Sixty clay extruders a year need a lid that closes the hopper, carries it, and guides the feed screw. Taking the robot's flange axis as height zero, the hopper ends at 7.2 mm in a DIN 32676 ferrule, 130 mm across with a 110.3 mm bore and a gasket squeezed to 1.6; a 10 mm bracket plate lies with its underside at 37 mm and is clamped down from above by six M4 screws on a 42 mm circle, with a housing over it that centres on a 34 mm spigot. The screw steps from 20 to 15 mm at height 3 and pushes upward with about 300 N, and wet clay below must stay out of the bearings while air can get in.

Everything here is concentric, so the lid is turned from 6061 aluminium, with spigot and bearing bore in one chucking. Aluminium keeps it light on the robot.

From below, the bore takes a 20 × 35 × 7 shaft seal, then a 12 mm high thrust bearing in a 33 mm room. That bearing sits on a ledge at height 15 and takes the 300 N. Above it, a 28 mm bore holds two ball bearings 25 mm apart, to guide the overhung screw.

The rim copies the ferrule: 130 mm across, with a 20° back for the clamp and a groove for the gasket's bead. A 110.2 mm step centres it in the hopper. The 34 mm spigot rises to 50, through the bracket and 3 mm into the housing. An M8 hole takes a breather.

The model, in build123d:

```python
"""Hopper lid."""

import math
from collections import namedtuple
from build123d import *

Holes = namedtuple("Holes", "face points d depth kind fine", defaults=[0])  # kind: clear, sunk (countersunk), flat, blind, ream, socket (reamed blind), tap (blind, depth of thread) or thread (through); fine: a fine pitch
Recess = namedtuple("Recess", "floor d height lead", defaults=[0])  # round, from its floor up; lead: chamfer at its mouth
Pocket = namedtuple("Pocket", "floor w h r height")
PITCH = {3: 0.5, 4: 0.7, 5: 0.8, 6: 1, 8: 1.25, 10: 1.5, 12: 1.75, 14: 1.5, 16: 2}  # M14 is a fine thread, the others are coarse
TAP_DRILL = {3: 2.5, 4: 3.3, 5: 4.2, 6: 5, 8: 6.8, 10: 8.5, 12: 10.2, 14: 12.5, 16: 14}
DRILL_POINT, RUN_OUT, SINK = 140, 3, 0.6  # point angle; pitches of plain hole under a blind thread; depth of countersinks
LEAD = 0.5
RING_FIT = 0.006
X, Y, Z = Vector(1, 0, 0), Vector(0, 1, 0), Vector(0, 0, 1)
CENTRE = [(0, 0)]


def face(x, y, z, out=Z):
    """The plane through a point that looks out of the metal."""
    return Plane((x, y, z), x_dir=Y if abs(Vector(out).X) > 0.9 else X, z_dir=out)


def polar(r, angle):
    return r * math.cos(math.radians(angle)), r * math.sin(math.radians(angle))


def circle(pcd, n, start=0):
    return [polar(pcd / 2, start + 360 * k / n) for k in range(n)]


SHELF_Z = 37
SHELF_T = 10
TOP_CLAMP, LOW_CLAMP, GASKET, FERRULE_RIM, FERRULE_TAPER = 8, -257, 1.6, 2.85, 20  # sanitary ferrules, DIN 32676
TOP_BEAD = 122
LOW_BEAD = 56.5
BEAD_R = 2
BEAD_DEPTH = 1.6
TOP_FERRULE = 130
HOPPER_D = 114.3
HOPPER_T = 2
SCREW_ROOT = 20
SCREW_SEAL = (SCREW_ROOT, 35, 7)
LID_SPIGOT = 34


def ferrule(d, neck, at, way):
    """The steps of a ferrule's rim and its tapered back, above (1) or below (-1) a clamp's middle."""
    a, b = at + way * GASKET / 2, at + way * (GASKET / 2 + FERRULE_RIM)
    c = b + way * (d - neck) / 2 * math.tan(math.radians(FERRULE_TAPER))
    return [(d, a, b), (d, b, c, neck)] if way > 0 else [(neck, c, b, d), (d, b, a)]


def bead_groove(d, at, way):
    """The middle circle of the groove in the face of the ferrule above (1) or below (-1) a clamp's middle: diameter and height."""
    return d, at + way * (GASKET / 2 + BEAD_DEPTH - BEAD_R)


LID_GROOVE, HOPPER_GROOVE, BARREL_GROOVE, NOZZLE_GROOVE = (bead_groove(d, at, way) for d, at in ((TOP_BEAD, TOP_CLAMP), (LOW_BEAD, LOW_CLAMP)) for way in (1, -1))
LID_RIM = ferrule(TOP_FERRULE, HOPPER_D, TOP_CLAMP, 1)
HOPPER_BORE, LID_TOP, THRUST_Z = HOPPER_D - 2 * HOPPER_T, SHELF_Z + SHELF_T + 3, 3
SEAL_Z = THRUST_Z - 3 - SCREW_SEAL[2]
LID = [(48, SEAL_Z, THRUST_Z), (HOPPER_BORE - 0.1, THRUST_Z, LID_RIM[0][1]), *LID_RIM, (62, LID_RIM[1][2], SHELF_Z), (LID_SPIGOT, SHELF_Z, LID_TOP)]
LID_BORE = [(SCREW_SEAL[1], SEAL_Z, SEAL_Z + SCREW_SEAL[2]), (33, SEAL_Z + SCREW_SEAL[2], THRUST_Z + 12), (25, THRUST_Z + 12, 18), (28 - RING_FIT, 18, LID_TOP)]
LID_TAPS = Holes(face(0, 0, SHELF_Z), circle(42, 6), 4, 10.5, "tap")
LID_VENT = Holes(face(48, 0, LID_RIM[1][2]), CENTRE, 8, LID_RIM[1][2] - 3, "thread")


def outline(points, at=Plane.XY):
    return at * Face(Wire.make_polygon([Vector(*p) for p in points]))


def spun(profile, at=Plane.XY):
    """The solid of a profile of (radius, height) about the plane's z."""
    return at * Solid.revolve(outline(profile, Plane.XZ), 360, Axis.Z)


def turned(profile, at=Plane.XY, mode=Mode.ADD):
    revolve(at * outline(profile, Plane.XZ), Axis(at.origin, at.z_dir), mode=mode)


def steps(*rows, bore=()):
    """A profile from steps of (diameter, from, to), outside and inside, each listed upward; a fourth figure ends a cone."""
    def side(rows):
        return [p for d, a, b, *end in rows for p in ((d / 2, a), ((end[0] if end else d) / 2, b))]
    points = side(rows) + (side(bore) or [(0, rows[0][1]), (0, rows[-1][2])])[::-1]
    return [p for k, p in enumerate(points) if p != points[k - 1]]


def broken(profile, size=LEAD):
    """The profile with a chamfer on each square outside corner."""
    out = []
    for a, b, c in zip([profile[-1], *profile], profile, [*profile[1:], profile[0]]):
        back, on = Vector(*a) - Vector(*b), Vector(*c) - Vector(*b)
        square = b[0] > 0 and on.normalized().cross(back.normalized()).Z > 0.999 and min(back.length, on.length) > 2.2 * size
        out += [(b[0] + size * v.X, b[1] + size * v.Y) for v in (back.normalized(), on.normalized())] if square else [b]
    return out


def drilled_depth(holes):
    return holes.depth + RUN_OUT * PITCH[holes.d] if holes.kind == "tap" else holes.depth


def cut(*features):
    """Takes holes, recesses and pockets out of the piece that is being built."""
    for f in features:
        if isinstance(f, Pocket):
            with BuildSketch(f.floor) as sketch:
                RectangleRounded(f.w, f.h, f.r)
            extrude(sketch.sketch, f.height, mode=Mode.SUBTRACT)
        elif isinstance(f, Recess):
            mouth = [(f.d, f.height - f.lead, f.height, f.d + 2 * f.lead), (f.d + 2 * f.lead, f.height, f.height + 0.2)] if f.lead else []
            turned(steps((f.d, 0, f.height - f.lead), *mouth), f.floor, Mode.SUBTRACT)
        else:
            profile = steps((f.d, -f.depth, 0))
            if f.kind == "sunk":
                profile = steps((f.d, -f.depth, -SINK), (f.d, -SINK, 0, f.d + 2 * SINK))
            if f.kind in ("blind", "socket"):
                profile = [(0, -f.depth - f.d / 2 / math.tan(math.radians(DRILL_POINT / 2))), *profile[:2], (0, 0)]
            if f.kind == "tap":
                r, deep = TAP_DRILL[f.d] / 2, drilled_depth(f)
                profile = [(0, -deep - r / math.tan(math.radians(DRILL_POINT / 2))), (r, -deep), (r, -f.depth), *profile[:2], (0, 0)]
            add([at * spun(profile) for at in places(f)], mode=Mode.SUBTRACT)


def places(holes, lift=0, on=Location()):
    """Where the screws of a set of holes stand, so far above its face."""
    return [on * holes.face.location * Pos(x, y, lift) for x, y in holes.points]


def ferrule_piece(outside, bore, groove, *features, edge=LEAD):
    with BuildPart() as piece:
        turned(broken(steps(*outside, bore=bore), edge))
        with Locations((0, 0, groove[1])):
            Torus(groove[0] / 2, BEAD_R, mode=Mode.SUBTRACT)
        cut(*features)
    return piece.part


result = ferrule_piece(LID, LID_BORE, LID_GROOVE, LID_TAPS, LID_VENT)
```
